The outer flank of each track beam needs a cover that can be replaced. Machines run in 800 mm lanes and brush past stems, posts and stones, and the beam's paint would not last.

The flank is 730 long and 97 high, flat but for a 10 mm bend radius along its top, with a nose that slopes back toward the bottom. Take the front roller's axis as the datum: the flank runs from 75 ahead of it to 655 behind, and from 22 below to 75 above. Four M12 roller bolts come through at 0, 205, 410 and 615, all at datum height; their heads are 11.5 high. Four unused 13 mm holes, 35 above the datum at 60.5, 144.5, 470.5 and 554.5, should be closed against mud.

Nothing may stand more than 15 mm out from the flank, bolt heads included. The cover carries no load beyond scrapes. It must fit either side of the machine.

A flat sheet under the existing roller bolts does the whole job, so it needs no fixings of its own. With 1.9 mm of DC01 the bolt heads end 13.4 out, inside the 15 allowed.

The outline repeats the flank, including the sloping nose, so no edge reaches past it to catch stems. The lower corners have 10 mm radii and the upper ones 5. Four 13 mm holes take the bolts; there are none at the four spare holes, which the sheet therefore covers.

It is laser-cut and zinc plated rather than painted. Bolt heads would crush paint, and scrapes would soon cut through it, while zinc goes on protecting the steel beside a scratch. Being flat and without a front or back face, the same piece turns over to fit the other side.

CAD program (build123d, mm):

```python
"""Side plate."""

from build123d import *

CLEAR = {3: 3.2, 4: 4.5, 6: 6.6, 8: 9, 10: 11, 12: 13}
T_SKIN = 1.9
TRACK_IN, TRACK_OUT = 12, 8  # carcass inside and outside the cords
LUG_H = 18
ROLLER_D = 124
ROLLER_YS = tuple(360 + 205 * k for k in range(4))
ROLLER_Z = LUG_H + TRACK_OUT + TRACK_IN + ROLLER_D / 2
BEAM_R = 5
BEAM_TOP, BEAM_LOW = 175, 78
BEAM_NOSE, BEAM_CHIN, BEAM_END = 285, 312, 1015


def flank(top, plane):
    """Side view of the beam's flanges and of the side plate, from the axis of the front roller."""
    y, z, knee = ROLLER_YS[0], ROLLER_Z, BEAM_TOP - 3 * BEAM_R
    corners = [(BEAM_NOSE, top), (BEAM_NOSE, knee), (BEAM_CHIN, BEAM_LOW), (BEAM_END, BEAM_LOW), (BEAM_END, top)]
    with BuildSketch(plane) as flat:
        Polygon(*[(a - y, b - z) for a, b in corners], align=None)
        fillet(flat.vertices().group_by(Axis.Y)[0], 10)
        with Locations(*[(a - y, 0) for a in ROLLER_YS]):
            Circle(CLEAR[12] / 2, mode=Mode.SUBTRACT)
    return flat.sketch


with BuildPart() as plate:
    extrude(flank(BEAM_TOP, Plane.XY), amount=T_SKIN)
    fillet(plate.edges().filter_by(Axis.Z).group_by(Axis.Y)[-1], 5)

result = plate.part
```
